- Front wall of a microwave drawer's body. The door seals on it, and cavity, latches and fascia join it.
- Datum: its front face; x from the middle, y back, z up from the cabinet shelf.
- Body outline here: x ±273, z 4 to 373.2.
- Cavity mouth: x ±210, z 90 to 285, with 16 mm flanges behind. The door's choke covers 24 mm round it.
- Drawer supports pass at x ±243 to 255, z 139 to 201, and at x ±31, z 45 to 57. A rack passes at x 17 to 29, down to z 32.
- Latches, 4 mm thick, pass at x ±262, z 253 to 274.
- Latch hooks fix inside the body's sides at y 22, z 224 and 284, adjustable 1.5 mm either way along y.
- Tapping screws at y 9 hold the side angles and the case's sides (z 39, 189 and 339), the case's top (x ±130) and the base (x 0 and ±180).
- Screws pass through the face to the fascia at z 358, x ±195 and ±250, and from the vent trim at z 335.5, x -39.5 and 82.5. The key cable's bushing snaps into a 14.3 mm hole at x -108, z 360.5.
- A spring, 9 mm across, presses on the front face at x -222, z 358. It alone earths the fascia's steel skin, so it needs bare metal there.
- About 0.7 m3/min of air enters low and leaves above the cavity, from a duct behind at x ±196, z up to 332.
- The door closes with up to 63 N.
- Tapping screws are 3.5 mm, pitch 1.3.
- 20,000 a year.

One sheet has to be a flat sealing face and a frame for everything round it. I stamp it from 1 mm DC01 steel and fold all four edges back; it is spot welded to the cavity and painted with it. A 12 mm spot under the fascia's earth spring, at x = -222, z = 358, is masked and stays bare.

The side flanges are 32 mm deep, because the slots for the latch hooks reach back to y = 25.5. Top and bottom need only 16.

The supports' openings, 66 x 18 mm, begin about 32 mm outside the mouth, so the metal opposite the choke stays whole. The rack has its own close opening, 16 mm wide, to keep fingers out.

Six vents of about 410 mm2 each let the air out: 0.0117 m3/s / 0.00248 m2 = 4.7 m/s. Below, 20 slots give some 7,500 mm2, so the air comes in more slowly.

The sheet is thinner than the screws' 1.3 mm pitch, so the tapped holes in the flanges get drawn collars.

The model, in CadQuery:

```python
"""Face plate."""

import math

import cadquery as cq

FASCIA_Z = 335.5
LOUVRES = [(s * x, z + i * 13, length) for x, z, length in ((209, 29, 58), (105, 30, 78)) for s in (-1, 1) for i in range(3)]  # the upper rows
VENT_PITCH = 57
VENT_W = 45
VENT_Z = (319, 329.5)
BODY_X = 275
BASE_Z = 3
TOP_Z = 374
THIN, SHEET, ANGLE_T, LAP = 0.8, 1, 1.2, 16
INNER_X = BODY_X - THIN
INNER_Z = TOP_Z - THIN
FLOOR_Z = BASE_Z + SHEET
FACE_X = INNER_X - ANGLE_T
FACE_FLANGE = 32
ANGLE_Z = 189
CABLE_HOLE = 14.3
CAVITY_X, CAVITY_Z, CEILING = 210, 90, 285
MOUTH_Z = (CAVITY_Z + CEILING) / 2
RAIL_Z = 170
RAIL_DEEP = 10
BRACKET_H = 32
RAIL_SEAT = THIN + BRACKET_H
SUPPORT_T = 2
SUPPORT_X = 31
SUPPORT_OUT = RAIL_SEAT + RAIL_DEEP + SUPPORT_T
RACK_X = 23
RACK_Z = CAVITY_Z - SUPPORT_OUT
LATCH_X = 262
LATCH_Y = -9
LATCH_Z = 262
LATCH_T = 4
HOOK_SEAT = 31
PIVOT_Z = 341.5
FLAP_CABLE = (-108, 19)
PILOT, CLEAR, COLLAR = 2.7, 4, 0.9  # holes for 3.5 mm tapping screws
SETTING = 1.5
SIDES = (-1, 1)

HOOK_BOSSES = [(HOOK_SEAT, 22), (HOOK_SEAT, -38)]
HOOK_SCREWS = [(LATCH_Y + y, LATCH_Z + z) for y, z in HOOK_BOSSES]
ANGLE_SCREWS = [(9, ANGLE_Z + z) for z in (-150, 0, 150)]
TOP_SCREWS = [(s * 130, 9) for s in SIDES]
BASE_SCREWS = [(x, 9) for x in (-180, 0, 180)]
FASCIA_SCREWS = [(x, 358) for x in (-250, -195, 195, 250)]
TRIM_SCREWS = [(x, FASCIA_Z) for x in (-39.5, 82.5)]


def block(x, y, z, y0, z0):
    """A block centred in x, with its low sides at y0 and z0."""
    return cq.Workplane("XY", origin=(0, y0, z0)).box(x, y, z, centered=(True, False, False))


def collars(body, plane, inner, points, way):
    """Holes for tapping screws, each with a collar drawn out this way from the inner face of the sheet."""
    collar = cq.Workplane(plane).workplane(offset=inner).pushPoints(points).circle((PILOT + SHEET) / 2).extrude(way * COLLAR)
    pilot = (
        cq.Workplane(plane)
        .workplane(offset=inner - way * SHEET)
        .pushPoints(points)
        .circle(PILOT / 2)
        .extrude(way * (SHEET + COLLAR))
    )
    return body.union(collar).cut(pilot)


# the face with its side flanges
height = INNER_Z - FLOOR_Z - 4
sides = (
    block(2 * FACE_X, FACE_FLANGE, height, 0, FLOOR_Z + 2)
    .edges("|Z and <Y")
    .fillet(2 * SHEET)
    .cut(block(2 * (FACE_X - SHEET), FACE_FLANGE, height, SHEET, FLOOR_Z + 2).edges("|Z and <Y").fillet(SHEET))
)

# the face with its top and bottom flanges
width = 2 * (FACE_X - 2)
laps = (
    block(width, LAP, INNER_Z - FLOOR_Z, 0, FLOOR_Z)
    .edges("|X and <Y")
    .fillet(2 * SHEET)
    .cut(block(width, LAP, INNER_Z - FLOOR_Z - 2 * SHEET, SHEET, FLOOR_Z + SHEET).edges("|X and <Y").fillet(SHEET))
)
plate = sides.union(laps)

# openings with rounded corners
windows = (
    cq.Workplane("XZ", origin=(0, SHEET, 0))
    .pushPoints([(0, MOUTH_Z)])
    .rect(2 * CAVITY_X, CEILING - CAVITY_Z)
    .pushPoints([(s * (CAVITY_X + 41), RAIL_Z) for s in SIDES])
    .rect(18, 2 * SUPPORT_X + 4)
    .pushPoints([(0, RACK_Z + 4)])
    .rect(2 * SUPPORT_X + 4, 18)
    .pushPoints([(s * LATCH_X, LATCH_Z + 1.5) for s in SIDES])
    .rect(LATCH_T + 5, 26)
)
vent_top = VENT_W / 2
vent_low = vent_top - (VENT_Z[1] - VENT_Z[0]) / math.tan(math.radians(62))
for x in [s * (37 + i * VENT_PITCH) for s in SIDES for i in range(3)]:
    windows = windows.polyline(
        [(x - vent_low, VENT_Z[0]), (x + vent_low, VENT_Z[0]), (x + vent_top, VENT_Z[1]), (x - vent_top, VENT_Z[1])]
    ).close()
plate = plate.cut(windows.extrude(SHEET).edges("|Y").fillet(1.5))

# too close round the rack for a finger
notch = (
    cq.Workplane("XZ", origin=(0, SHEET, 0))
    .pushPoints([(RACK_X, RACK_Z - 7)])
    .rect(16, 15)
    .extrude(SHEET)
    .edges("|Y")
    .fillet(1.5)
)
plate = plate.cut(notch)

# slots and round holes in the face
cuts = (
    cq.Workplane("XZ", origin=(0, SHEET, 0))
    .pushPoints([(s * (15 + i * 11.8), 18.5) for s in SIDES for i in range(4)])
    .slot2D(16.5, 6.5, 90)
)
for x, z, length in LOUVRES:
    cuts = cuts.pushPoints([(x, z)]).slot2D(length, 8.5)
cuts = (
    cuts.pushPoints([(x, 20.5) for x in (-250, 0, 250)])
    .circle(3)
    .pushPoints([(FLAP_CABLE[0], PIVOT_Z + FLAP_CABLE[1])])
    .circle(CABLE_HOLE / 2)
    .pushPoints(FASCIA_SCREWS + TRIM_SCREWS)
    .circle(CLEAR / 2)
)
plate = plate.cut(cuts.extrude(SHEET))

# slots through both side flanges, so that the hooks can be set
plate = plate.cut(
    cq.Workplane("YZ").pushPoints(HOOK_SCREWS).slot2D(2 * SETTING + CLEAR, CLEAR).extrude(BODY_X, both=True)
)

for s in SIDES:
    plate = collars(plate, "YZ", s * (FACE_X - SHEET), ANGLE_SCREWS, -s)
plate = collars(plate, "XY", INNER_Z - SHEET, TOP_SCREWS, -1)
plate = collars(plate, "XY", FLOOR_Z + SHEET, BASE_SCREWS, 1)

result = plate
```
